- Takes the torque of a plastic worm wheel to a chain sprocket. Datum: the wheel's middle plane z = 0, with the shaft's tip at z = 68.2.
- Wheel: 12 wide, fixed to the shaft for good.
- Two bushes, bore 10: z 6.5 to 16.5 and 28.4 to 38.4. A 0.5 shim runs against the outer end of each; end play is 0.1.
- Sprocket: bore 9.8, Woodruff key 3 x 3.7 centred 10 from the tip. It rests on a stop 17.5 from the tip, and an M5 screw enters 5 mm into the shaft's end.
- Behind the wheel a cover lies at z = -12.
- Loads: 10 N m at the peak, both ways, and 294 N across the key. Rated speed: 160 rpm.
- 50,000 a year, in unheated garages.

Chain pull bends the shaft most at the front bush: 294 N x 24.8 mm = 7.3 N m, or 75 MPa. Torsion at the peak is 58 MPa in the 9.6 mm grooves. C45 carries both, and it is turned from bar, ground on the journal and blackened.

The wheel sits on a head of 11.8 mm, knurled for the torque. A groove 3 mm wide at the wheel's middle plane lets the plastic lock endwise. The head ends at z = 5.9, which leaves a 0.5 mm shim its 0.1 mm of play before the inner bush.

The journal is 9.97 mm. Two grooves take standard 10 mm circlips: one holds the shaft in its bushes, the other is the sprocket's stop. Beyond it the shaft drops to 9.8 mm.

The key seat is 2.5 mm deep. At its deepest the seat comes within 2.4 mm of the axis and would cut into an M5 thread, so the thread is only 6 mm deep and ends before that point.

The part in build123d (millimetres):

```python
"""Output shaft. The head is drawn smooth, without its knurl."""

from build123d import *

DEPTH = 70.7
CAN_D = 63
LEAD_IN = 0.5
BOSS_Z = DEPTH - CAN_D / 2
HUB_Z = 38.4
HUB_INNER_Z = 8
BUSH, BUSH_FLANGE = (10, 13, 10), (16, 1.5)  # ISO 2795
SHIM = (10.1, 16, 0.5)
SHAFT_D, SHAFT_OUT, JOURNAL_D, SHAFT_EDGE = 9.8, 29, BUSH[0] - 0.03, 0.7
TIP_Z = BOSS_Z + SHAFT_OUT
HEAD_D, HEAD_BACK, HEAD_GROOVE, END_PLAY = 11.8, -8.5, (-1.5, 1.5), 0.1
HEAD_Z = HUB_INNER_Z - BUSH_FLANGE[1] - SHIM[2] - END_PLAY
END_THREAD, END_DRILL = 6, 7.5  # ends short of the key seat's deepest point
GROOVE_D = 9.6
GROOVE_W = 1.1
GROOVES_Z = (HUB_Z + SHIM[2], TIP_Z - 17.5 - GROOVE_W)
KEY_W = 3
KEY_D = 10
KEY_DEPTH = 2.5
KEY_Z = TIP_Z - 10
KEY_X = SHAFT_D / 2 - KEY_DEPTH + KEY_D / 2
KEY_SEAT_W = KEY_W - 0.02


def half_section(points, rounds=()):
    """A profile of (radius, z) points to revolve about z; rounds: (index of a corner, radius)."""
    with BuildSketch(Plane.XZ) as section:
        with BuildLine():
            Polyline(points, close=True)
        make_face()
        for index, radius in rounds:
            fillet(section.vertices().sort_by_distance(points[index])[0], radius)
    return section.sketch


def turned(points, rounds=()):
    with BuildPart() as part:
        revolve(half_section(points, rounds), Axis.Z)
    return part.part


def tapped_hole(d, pitch, thread, drill):
    """A blind tapped hole from z = 0 downward, with its countersink and the drill's point."""
    r, core = d / 2, (d - pitch) / 2
    return turned([(0, 1), (r + 0.2, 1), (r + 0.2, 0), (r, -0.2), (r, -thread), (core, -thread), (core, -drill), (0, -drill - 0.36 * core)])


def head_groove():
    (low, high), head, journal = HEAD_GROOVE, HEAD_D / 2, JOURNAL_D / 2
    return [(head, low), (journal, low), (journal, high), (head, high)]


head, journal, end, groove = HEAD_D / 2, JOURNAL_D / 2, SHAFT_D / 2, GROOVE_D / 2
inner, outer = GROOVES_Z
with BuildPart() as part:
    revolve(half_section([(0, HEAD_BACK), (head - LEAD_IN, HEAD_BACK), (head, HEAD_BACK + LEAD_IN), *head_groove(), (head, HEAD_Z), (journal, HEAD_Z),
                          (journal, inner), (groove, inner), (groove, inner + GROOVE_W), (journal, inner + GROOVE_W), (journal, outer), (groove, outer), (groove, outer + GROOVE_W), (end, outer + GROOVE_W),
                          (end, TIP_Z - SHAFT_EDGE), (end - SHAFT_EDGE, TIP_Z), (0, TIP_Z)]), Axis.Z)
    with Locations((0, 0, TIP_Z)):
        add(tapped_hole(5, 0.8, END_THREAD, END_DRILL), mode=Mode.SUBTRACT)
    with Locations((KEY_X, 0, KEY_Z)):
        Cylinder(KEY_D / 2, KEY_SEAT_W, rotation=(90, 0, 0), mode=Mode.SUBTRACT)

result = part.part
```
